A robot's shoulder is a fork. One side carries the drive; this piece is the other side, which houses the cables and ends the joint's travel. We need 20 a year.

Datum: shoulder axis J2, along y, z up. The piece bolts to the shoulder at y = −77 by two M6 threads at x = ±28, z = −132. Below it the shoulder steps outward, at z = −155.5. A jig screws to two M5 threads in the piece's −x side, at y = −87 and −101, z = −96. Cables arrive through a 38 × 18 mm passage at z = −135, rise, and cross to the moving arm within 75 mm of the axis. The arm's servo, 105 mm over its corners, turns on the axis and reaches y = −104.

A stop bolt on the arm, 14 mm over its polyurethane sleeve and 83 mm from the axis, reaches y = −84. It must be caught at −112° and +130.8° of joint travel, forward positive; zero puts it 72° above +x. Peak torque presses it with 6 kN.

A cover seats at y = −116 on eight M4 screws: five at radius 99, 51° apart about the top, two at (±62, −96), one at (0, −148).

This is a shallow tray, open outward, with a large hole in its floor. Sand-cast A356 gives the tray, its screw bosses and the hole in one pour; twenty a year do not justify a die. Back and rim are milled flat. So is the foot, at z = −155, from 3 mm of stock. That leaves 0.5 mm to the shoulder's step; a foot left as cast would clear it by only 0.2 mm, and a sand casting does not hold that.

The floor is 7 mm thick, and the rim is about 7 mm wide, with a boss at each cover screw. A 150 mm opening round the axis clears the turning servo by about 22 mm and lets the cables cross. It runs into a sector that follows the stop bolt, and the sector's two ends are the stops, so no separate stop blocks are needed. These ends are flat, so the round bolt meets them along a line, 6 mm long below its chamfer. Should 6 kN squeeze the sleeve through to the steel, that is 6,000 / 6 = 1,000 N per mm. A356-T6 yields near 165 MPa and resists a dent with about three times that, so the mark is on average 1,000 / 500 = 2 mm wide. The ends lean by their draft of 2.2°, or 0.2 mm over those 6 mm, so the bolt bites first at the back. There the mark gets about 0.2 mm deep, and the floor still stops the bolt.

A milled slot matches the cable passage. If it ended at the tray's floor, the lowest cover boss would overhang it by 3 mm with a sharp edge, where the cables would chafe. So the slot is milled on into the boss to y = −100, short of the boss's thread, and its edges, drawn sharp, are rounded by hand to 1 mm. Two M6 screws hold the piece, which keeps it easy to remove for work on the cables. Their heads overlap the cast fillet round the floor by 0.9 mm, so each has a spot-faced seat, 11 mm across and 0.5 mm deep.

Alone, these screws do not hold a full stop. At −112° the bolt's push passes 74 mm beside the middle between them: 6,000 × 74 / 56 = 7.9 kN, and with half of the push itself one screw gets 10.9 kN. Friction holds some 2.4 kN of that, even with class 12.9. The screw then slips to the edge of its hole, works in shear and bears on the floor with 10,900 / (6 × 6.5) = 280 MPa, well over the yield. The foot may land on the shoulder's step first, but that depends on how the screws lie in their holes. So two 8 mm dowels, 24 mm long, take the push to the shoulder at x = ±60, z = −142, 12 mm deep in each part. One dowel gets at most 6,000 × 73 / 120 = 3.7 kN and half of the push, together 6.7 kN, or 6,700 / (8 × 12) = 70 MPa. The shoulder's designer is asked for two reamed holes, 8 mm across and 12 mm deep, into which the dowels are pressed. This piece slides over them with holes of 8.1 mm: 0.05 mm of play all round, against 0.3 mm round the screws, so the dowels bear first. This joint must still be tested.

The model, in FreeCAD:

```python
"""Shoulder cable cheek. z is counted from the robot's foot, 400 under the shoulder axis."""

import math
import FreeCAD as App
import Part
from FreeCAD import Vector

J2_Z = 400  # shoulder axis over the robot's foot
RANGES = [(-240, 240), (-110, 130), (0, 162), (-200, 200), (-120, 120), (-360, 360)]
DRAFT = math.tan(math.radians(1.1))  # of the sand castings
STOCK = 3  # left on cast faces that are machined
PITCH = {2.5: 0.45, 3: 0.5, 4: 0.7, 5: 0.8, 6: 1, 8: 1.25, 10: 1.5, 12: 1.75, 16: 2}
CLEARANCE = {2.5: 2.9, 3: 3.4, 4: 4.5, 5: 5.5, 6: 6.6, 8: 9, 10: 11}
COUNTERBORE = {2.5: 5.5, 3: 6.5, 4: 8, 5: 10, 6: 11, 8: 15, 10: 18}


def sin(angle):
    return math.sin(math.radians(angle))


def cos(angle):
    return math.cos(math.radians(angle))


def polar(r, angle, centre=(0, 0)):
    return centre[0] + r * cos(angle), centre[1] + r * sin(angle)


def grid(us, vs):
    return [(u, v) for u in us for v in vs]


def both(size, middle=0):
    return middle - size, middle + size


def rect(u0, u1, v0, v1, r=0):
    return [(u0 + r, v0 + r, r), (u1 - r, v0 + r, r), (u1 - r, v1 - r, r), (u0 + r, v1 - r, r)]


def grown(corners, by):
    return [(u, v, r + by) for u, v, r in corners]


def tangents(corners):
    """The straight runs of an outline that goes anticlockwise round circles (u, v, r); r < 0 is a hollow corner."""
    runs = []
    for (u0, v0, r0), (u1, v1, r1) in zip(corners, corners[1:] + corners[:1]):
        out = math.degrees(math.atan2(v1 - v0, u1 - u0) - math.acos((r0 - r1) / math.hypot(u1 - u0, v1 - v0)))
        runs.append((polar(r0, out, (u0, v0)), polar(r1, out, (u1, v1)), out))
    return runs


def outline(y, corners):
    """The wire of that outline, across the y axis."""
    def at(spot):
        return Vector(spot[0], y, spot[1])

    runs, edges = tangents(corners), []
    for (start, end, out), (after, _, next_out), (u, v, r) in zip(runs, runs[1:] + runs[:1], corners[1:] + corners[:1]):
        edges.append(Part.LineSegment(at(start), at(end)).toShape())
        if r:
            sweep = (next_out - out) % 360 if r > 0 else -((out - next_out) % 360)
            edges.append(Part.Arc(at(end), at(polar(r, out + sweep / 2, (u, v))), at(after)).toShape())
    return Part.Wire(edges)


def prism(start, end, corners):
    """Extrudes an outline along the y axis."""
    return Part.Face(outline(start, corners)).extrude(Vector(0, end - start, 0))


def drafted(start, end, corners, edge=0, draft=DRAFT):
    """A solid that narrows from start to end by the draft, its far edge rounded."""
    far = grown(corners, -draft * abs(end - start))
    solid = Part.makeLoft([outline(start, corners), outline(end, far)], True, True)
    if edge:
        solid = solid.makeFillet(edge, [e for e in solid.Edges if abs(e.CenterOfMass.y - end) < 1e-3])
    return solid


def tap_drill(screw):
    return round(screw - PITCH[screw] + 0.01, 1)


def tapped(mouth, into, screw, depth):
    """A blind thread has its tap drill 3 pitches deeper."""
    return [Part.makeCylinder(screw / 2, depth, mouth, into),
            Part.makeCylinder(tap_drill(screw) / 2, depth + 3 * PITCH[screw], mouth, into)]


CHEEK_FOOT = 245
CHEEK_IN = 77
CHEEK_OUT = 116
CHEEK_R = 106
CHEEK = [(0, 315, 70), (0, J2_Z, CHEEK_R)]
CHEEK_LEGS = rect(-77, 77, CHEEK_FOOT - STOCK, 335, 4)  # as cast, with stock under the foot
CHEEK_LEGS_OUT = 111
CHEEK_SCREWS = [polar(CHEEK_R - 7, 90 + a, (0, J2_Z)) for a in (-102, -51, 0, 51, 102)] + [(-62, 304), (62, 304), (0, 252)]
CHEEK_JIG_HOLES = grid((87, 101), (304,))
CABLE_CHEEK_SCREWS = grid(both(28), (268,))
CABLE_CHEEK_DOWELS = grid(both(60), (258,))  # 8 x 24, pressed 12 deep into the shoulder; they take the push of a full stop
SHOULDER_SLOT_Z = 265
SHOULDER_SLOT = rect(*both(19), *both(9, SHOULDER_SLOT_Z), 8)
BOLT_D = 14
J2_STOP = (83, 72, (RANGES[1][0] - 2, RANGES[1][1] + 0.8))  # radius, angle, sweep


def swept(stop, centre):
    """The sector that a stop bolt sweeps, more than half a turn."""
    stop_r, angle, sweep = stop
    first, last, r = angle - sweep[1], angle - sweep[0], BOLT_D / 2 + 0.2
    apex = (*polar(2 * r / sin(180 - (last - first) / 2), 180 + (first + last) / 2, centre), -r)
    return [apex, (*polar(stop_r + 1.7, first, centre), r), (*centre, stop_r + r + 1.5), (*polar(stop_r + 1.7, last, centre), r)]


TRAY_FLOOR, TRAY_RIM, BOSS_D = 7, 7, 13


def tray_room(corners, rim, floor, spots):
    """The hollow of a cheek, from its rim down to its floor, round the bosses of its cover's screws."""
    room = drafted(rim, floor, grown(corners, -TRAY_RIM), 3, 2 * DRAFT)
    r, height = (BOSS_D + 1) / 2, floor - rim
    for u, v in spots:
        boss = Part.makeCone(r, r - DRAFT * height, height)
        # the seam of the boss points outward, into the wall of the tray
        outward = math.degrees(math.atan2(v - J2_Z, u))
        turn = App.Rotation(Vector(1, 0, 0), 90) * App.Rotation(Vector(0, 0, 1), outward)
        boss.Placement = App.Placement(Vector(u, floor, v), turn)
        room = room.cut(boss)
    return room


def shoulder_cable_cheek_casting():
    back, rim, floor = STOCK - CHEEK_IN, -CHEEK_OUT - STOCK, -CHEEK_IN - TRAY_FLOOR
    casting = drafted(back, rim, grown(CHEEK, 0.4))
    casting = casting.fuse(drafted(back, -CHEEK_LEGS_OUT, CHEEK_LEGS, 2)).removeSplitter()
    casting = casting.cut(tray_room(CHEEK, rim, floor, CHEEK_SCREWS))
    depth = back - floor
    casting = casting.cut(Part.makeCone(150 / 2, 150 / 2 - 2 * DRAFT * depth, depth, Vector(0, floor, J2_Z), Vector(0, 1, 0)))
    return casting.cut(drafted(floor, back, swept(J2_STOP, (0, J2_Z)), draft=2 * DRAFT))


INWARD = Vector(0, 1, 0)  # from the cover towards the shoulder
OUTWARD = Vector(0, -1, 0)

cuts = [
    Part.makeBox(250, STOCK + 1, 290, Vector(-125, -CHEEK_IN, 230)),
    Part.makeBox(250, STOCK + 1, 290, Vector(-125, -CHEEK_OUT - STOCK - 1, 230)),
    Part.makeBox(250, CHEEK_OUT - CHEEK_IN + 2 * (STOCK + 1), STOCK + 1, Vector(-125, -CHEEK_OUT - STOCK - 1, CHEEK_FOOT - STOCK - 1)),
    prism(-100, -CHEEK_IN, SHOULDER_SLOT),  # on into the lowest boss, clear of the cables; its edges are rounded by hand
]
for x, z in CABLE_CHEEK_SCREWS:  # seats in the floor's fillet
    cuts.append(Part.makeCylinder(COUNTERBORE[6] / 2, 1.5, Vector(x, -CHEEK_IN - TRAY_FLOOR - 1, z), INWARD))

holes = []
for x, z in CABLE_CHEEK_SCREWS:
    holes.append(Part.makeCylinder(CLEARANCE[6] / 2, TRAY_FLOOR, Vector(x, -CHEEK_IN - TRAY_FLOOR, z), INWARD))
for x, z in CHEEK_SCREWS:
    holes += tapped(Vector(x, -CHEEK_OUT, z), INWARD, 4, 9)
for y, z in CHEEK_JIG_HOLES:
    holes += tapped(Vector(CHEEK_LEGS[0][0] - 4, -y, z), Vector(1, 0, 0), 5, 8)
for x, z in CABLE_CHEEK_DOWELS:
    holes.append(Part.makeCylinder(8.1 / 2, 13, Vector(x, -CHEEK_IN, z), OUTWARD))

cheek = shoulder_cable_cheek_casting()
for tool in cuts + holes:
    cheek = cheek.cut(tool)

result = cheek
Part.show(result)
```
